A hand pipette shows its set volume on three stacked dials; this part houses them, lets them be read and stays put in the handle, and 50,000 are needed a year. Heights count from the floor of the handle's pocket, which is 18.2 mm across there and widens upward by 0.6° a side, with a slot behind, 6.8 mm wide and reaching 13.2 mm from the axis, and a reading window in front, 8 mm wide from 1 to 19 mm. The dials, 12.7 mm across, stand between 1.2 and 19.2 mm round an 8 mm screw; a 1.5 mm axle 8.4 mm behind the screw's axis starts at 1.5 mm and carries 6 mm pinions from 5.1 mm up; a cover closes the top at 20.2 mm and can press down with 60 N, and the window is wiped with 70% ethanol.

The dials must be seen through the part, so it is moulded in clear polycarbonate, which is also tough enough for a snap. The outside starts at 18.0 mm and has the pocket's own taper, which leaves 0.1 mm all round at every height.

The front wall is a tongue between two slits, rooted at 3 mm and free at 18.9 mm. It leans outward, so its end stands 0.45 mm into the window and catches under the upper edge. Going in, it bends back by that much, at about 1% strain, and the dials lie at least 0.75 mm behind it. Once home it is relaxed, which matters because ethanol can crack stressed polycarbonate.

The back is open by 7 mm for the pinions. A boss rises to 5.1 mm to carry them, with a blind 1.6 mm hole for the axle. The wall is 1.9 mm thick. Beside the openings about 60 mm² of it remain, so 60 N gives 1 MPa.

CAD program (build123d, mm):

```python
"""Counter cup. Clear. The pane in front of the dials is a tongue, and springs out into the body's window."""

import math
from build123d import *

DRAFT = math.tan(math.radians(0.6))
PLAY = 0.2  # running fits of moulded pieces, on the diameter
UP = (Align.CENTER, Align.CENTER, Align.MIN)
POCKET_D, POCKET_Z, SLOT_W, SLOT_X = 18.2, 38, 6.8, -11.8
READ_W, READ_Z = 8, (39, 57)
SCREW_D = 8
MODULE = 0.6
DIAL_TEETH = 20
PINION_TEETH = 8
AXLE_X = -MODULE * (DIAL_TEETH + PINION_TEETH) / 2
AXLE_L = 18
AXLE_SEAT = 1.6
DIAL_H = 5.9
TOOTH_H = 1.2
END_PLAY = 0.4
CUP_FLOOR = 1.2
CUP_BORE = 14.2
CUP_H = 20.2
PANE_BARB = 0.5
DIAL_Z, AXLE_Z = POCKET_Z + CUP_FLOOR, POCKET_Z + 1.5
PINION_Z = DIAL_Z + DIAL_H - 2 * TOOTH_H + END_PLAY


def half_section(*points):
    """A face in XZ from (radius, z) corners, to revolve."""
    return Face(Wire.make_polygon([(r, 0, z) for r, z in points]))


def drafted(d, z0, z1, x=0):
    """A round of diameter d at z0 that narrows toward z1."""
    return Solid.make_cone(d / 2, d / 2 - DRAFT * abs(z1 - z0), abs(z1 - z0), Plane((x, 0, z0), x_dir=(0, 1, 0), z_dir=(0, 0, z1 - z0)))


def keyhole(d, w, x):
    """The counter's plan: round for the dials, with a tail for the pinions."""
    with BuildSketch() as plan:
        Circle(d / 2)
        Rectangle(-x, w, align=(Align.MAX, Align.CENTER))
    return plan.face()


def cup_room():
    """The inside of the counter cup, its open back, and the slits that free the pane."""
    pane_top, lean = READ_Z[1] - POCKET_Z - 0.1, DRAFT * CUP_H
    with BuildPart() as room:
        add(drafted(CUP_BORE + 2 * lean, CUP_H, CUP_FLOOR))
        with BuildSketch(Plane.YZ):
            y = SLOT_W / 2 + 0.1
            Polygon((-y, CUP_FLOOR), (y, CUP_FLOOR), (y + lean, CUP_H), (-y - lean, CUP_H), align=None)
        extrude(amount=SLOT_X - 1)
        with BuildSketch(Plane.YZ):
            y = READ_W / 2
            Polygon((0, pane_top), (y - lean, pane_top), (y, 3), (y + 1, 3), (y + 1 + lean, CUP_H), (0, CUP_H), align=None)
            mirror(about=Plane.YZ)
        extrude(amount=POCKET_D / 2 + 2)
    return room.part


r, lean = (POCKET_D - PLAY) / 2, DRAFT * CUP_H
with BuildPart() as cup:
    add(drafted(2 * (r + lean), CUP_H, 0))
    extrude(keyhole(CUP_BORE, SLOT_W - PLAY, SLOT_X + PLAY), CUP_FLOOR)
    revolve(Rot(0, 0, -20) * half_section((r - 1, 3), (r, 3), (r + lean + PLAY / 2 + PANE_BARB, CUP_H), (r - 1, CUP_H)), Axis.Z, 40)
    add(cup_room(), mode=Mode.SUBTRACT)
    add(drafted(3.7, CUP_FLOOR, PINION_Z - POCKET_Z, AXLE_X))
    with Locations((AXLE_X, 0, AXLE_Z - POCKET_Z)):
        Cylinder(AXLE_SEAT / 2, AXLE_L, align=UP, mode=Mode.SUBTRACT)
    Hole(SCREW_D / 2 + 0.3)

result = cup.part
```
